Once in its swing, a slow axle has to press a touch sensor, to tell the controller where it is. Two identical pieces sit side by side on the axle and share the sensor's button. That makes two a year.

From the axle's centre:
- The axle is a cross, 4.7 mm over ribs 1.86 mm thick. The piece must hold on it by friction and point one way.
- The button's tip is 17.3 mm away, 4.4 mm across with rounded edges, and moves straight toward and away from the axle. It switches after 0.8 mm and stops at 2.6 mm. At 1.7 mm it pushes back with 0.7 N.
- The pieces have a pitch of 4 mm along the axle, and the button's middle lies between them.

The axle turns at up to 55° a second, either way, outdoors and dry.

The reach settles the shape. With its tip 19 mm from the axle, the cam pushes the button in by 19 − 17.3 = 1.7 mm. That is well past the 0.8 mm at which it switches, and 0.9 mm short of its stop.

A nose of 4.6 mm radius and a base of 6 mm, joined by straight flanks, lift the button smoothly in both directions. The base stays 11 mm clear of it.

Each cam is 3.9 mm thick, so two fit at 4 mm pitch with 0.1 mm between them, and the button rests on both. Both faces are sunk by 0.8 mm inside a 1.1 mm rim.

The cross hole has slots of 1.8 mm for the 1.86 mm ribs, which is enough grip against 0.7 N. Two more cross holes lie along the nose. PA12, laser-sintered lying flat, gives the outline without a tool.

CAD program (CadQuery, mm):

```python
"""Cam."""

import math
import cadquery as cq

P = 8.0  # pitch of studs and holes
PLAY = 0.1  # off each side of an element
GRIP = 0.06  # studs, pins and ribs are this much larger than their seats; the printer's offset is set to it on a trial build
ROOF = 1.1
HOLE_D = 5.0
CBORE_H = 0.8
AXLE_D = HOLE_D - 0.3
CROSS_W = 1.8
CROSS_D = AXLE_D - GRIP
THIN = P / 2 - PLAY
LEAD_IN = 0.3
CAM_BASE, CAM_NOSE, CAM_REACH = 6.0, 4.6, 19.0


def polar(radius, angle):
    return radius * math.cos(math.radians(angle)), radius * math.sin(math.radians(angle))


def cross_core(depth, beyond=1.0):
    """The room of a cross hole, along z about its middle; it has a lead-in at each mouth, and runs on beyond them."""
    def flank(width):
        mouth = [(width / 2, depth / 2 - LEAD_IN), (width / 2 + LEAD_IN, depth / 2), (width / 2 + LEAD_IN, depth / 2 + beyond)]
        return [(x, -z) for x, z in reversed(mouth)] + mouth

    side = flank(CROSS_W)
    waisted = side + [(-x, -z) for x, z in side]
    top = depth / 2 + beyond
    half = [(0, -top)] + flank(CROSS_D) + [(0, top)]

    core = cq.Workplane("XZ").polyline(waisted).close().extrude(P, both=True)
    core = core.union(cq.Workplane("YZ").polyline(waisted).close().extrude(P, both=True))
    return core.intersect(cq.Workplane("XZ").polyline(half).close().revolve(360, (0, 0), (0, 1)))


def make_cam():
    nose = CAM_REACH - CAM_NOSE
    slope = math.degrees(math.acos((CAM_BASE - CAM_NOSE) / nose))
    seats = [(0, 0), (nose / 2, 0), (nose, 0)]

    def outline(z, inset=0.0):
        base_x, base_y = polar(CAM_BASE - inset, slope)
        tip_x, tip_y = polar(CAM_NOSE - inset, slope)
        tip_x += nose
        return (
            cq.Workplane("XY", origin=(0, 0, z))
            .moveTo(base_x, -base_y)
            .lineTo(tip_x, -tip_y)
            .threePointArc((CAM_REACH - inset, 0), (tip_x, tip_y))
            .lineTo(base_x, base_y)
            .threePointArc((inset - CAM_BASE, 0), (base_x, -base_y))
            .close()
        )

    part = (
        outline(-THIN / 2).extrude(THIN)
        .cut(outline(THIN / 2 - CBORE_H, ROOF).extrude(CBORE_H))
        .cut(outline(-THIN / 2, ROOF).extrude(CBORE_H))
    )
    core = cross_core(THIN - 2 * CBORE_H)
    for x, y in seats:
        part = part.cut(core.translate((x, y, 0)))
    return part


result = make_cam()
```
